This piece joins a telescopic leg's push rod to the eye of a swinging shaft. Datum is the pivot axis.

The eye is 18 mm thick, with a 1 mm bush flange on each side. Its shaft is a 28 mm round, flattened to the eye's 18 mm as far as 59 mm from the pivot, and swings between 37 and 129 degrees from the rod's axis. The pivot is a 12 mm shoulder screw with a shoulder of 40 mm, held by an M10 nut.

The rod's end face lies 58 mm from the pivot. It is 38.5 mm across, with an M32 × 1.5 thread 36 mm deep. The rod can be held by spanner flats.

Peak force is 6,360 N along the rod, either way. The drive screw also tries to turn the rod with 4.5 N m, and the connection must not work loose. Workshop air, no paint on the running faces. Quantity: 300 a year.

The sharp 37 degree swing decides the shape. The shaft's edge runs 14 mm beside its axis and must pass the floor of the slot. With the fork 36 mm across and the slot 48 mm deep, the floor's corner lies 14.6 mm from the shaft's axis, so about 0.6 mm remains. The slot is 20.3 mm wide, 0.3 mm more than eye and flanges, and has 8 mm radii at its floor.

The fork is milled from C45 flat bar, slotted from the edge and nickel plated. Its 40 mm width matches the screw's shoulder. Beside the pin, the two ears have 2 × 9.85 × 22 = 433 mm², so peak force gives 15 MPa.

An M32 × 1.5 shank, 32 mm long, is then turned on the same piece, with a relief behind the thread so that the shoulder seats on the rod. Tightened to 100 N m, that shoulder holds against the 4.5 N m.

The part in OpenSCAD (millimetres):

```openscad
// Upper fork.

$fn = 96;

EPS = 0.01;
EDGE = 0.5; // lead-in chamfer
EYE_W = 18;
PIN_D = 12;
PIN_L = 40;
EYE_BUSH_T = 1;
FORK_EAR_R = 17;
FORK_GAP = EYE_W + 2 * EYE_BUSH_T + 0.3;
FORK_SHOULDER = 2;
UP_FORK_L = 36;
UP_FORK_H = 58;
UP_FORK_SLOT = 48;
UP_FORK_CORNER = 8; // at the floor of its slot
SHANK_M = 32;
SHANK_L = 32;
SHANK_EDGE = 1;
RELIEF_W = 3; // behind a fine thread
RELIEF_T = 1.1;

// Angle at which a fork's flank runs into the round of its ear.
function ear_tangent(length, slot) =
    let (x = length / 2, z = slot + FORK_SHOULDER)
    atan2(z, x) - acos(FORK_EAR_R / norm([x, z]));

module fork_profile(length, height, slot) {
    half = length / 2;
    root = slot + FORK_SHOULDER;
    turn = ear_tangent(length, slot);
    steps = $fn / 2;
    polygon([
        [half, root], [half, height], [-half, height], [-half, root],
        for (i = [0:steps])
            let (a = -180 - turn + i * (180 + 2 * turn) / steps)
            FORK_EAR_R * [cos(a), sin(a)]
    ]);
}

module pin_hole() {
    rotate([90, 0, 0]) {
        cylinder(d = PIN_D, h = PIN_L + 2 * EPS, center = true);
        for (side = [0, 1])
            mirror([0, 0, side])
                translate([0, 0, PIN_L / 2 - EDGE])
                    cylinder(r1 = PIN_D / 2, r2 = PIN_D / 2 + EDGE + EPS, h = EDGE + EPS);
    }
}

module fork(length, height, slot, corner = 0) {
    difference() {
        // flanks and ears, chamfered along both faces
        rotate([90, 0, 0])
            hull() {
                linear_extrude(PIN_L - 2 * EDGE, center = true)
                    fork_profile(length, height, slot);
                linear_extrude(PIN_L, center = true)
                    offset(delta = -EDGE)
                        fork_profile(length, height, slot);
            }
        pin_hole(); // H7, reamed through both ears
        // gap
        rotate([90, 0, 90])
            linear_extrude(2 * length, center = true)
                offset(r = corner)
                    offset(delta = -corner)
                        translate([-FORK_GAP / 2, -slot])
                            square([FORK_GAP, 2 * slot]);
    }
}

module shank() {
    r = SHANK_M / 2;
    neck = r - RELIEF_T;
    top = UP_FORK_H + SHANK_L;
    rotate_extrude()
        polygon([
            [0, UP_FORK_H - 1],
            [neck, UP_FORK_H - 1],
            [neck, UP_FORK_H + RELIEF_W],
            [r, UP_FORK_H + RELIEF_W],
            [r, top - SHANK_EDGE],
            [r - SHANK_EDGE, top],
            [0, top]
        ]);
}

union() {
    difference() {
        fork(UP_FORK_L, UP_FORK_H + SHANK_L, UP_FORK_SLOT, UP_FORK_CORNER);
        translate([-UP_FORK_L, -PIN_L, UP_FORK_H])
            cube([2 * UP_FORK_L, 2 * PIN_L, SHANK_L + 1]);
    }
    shank();
}
```
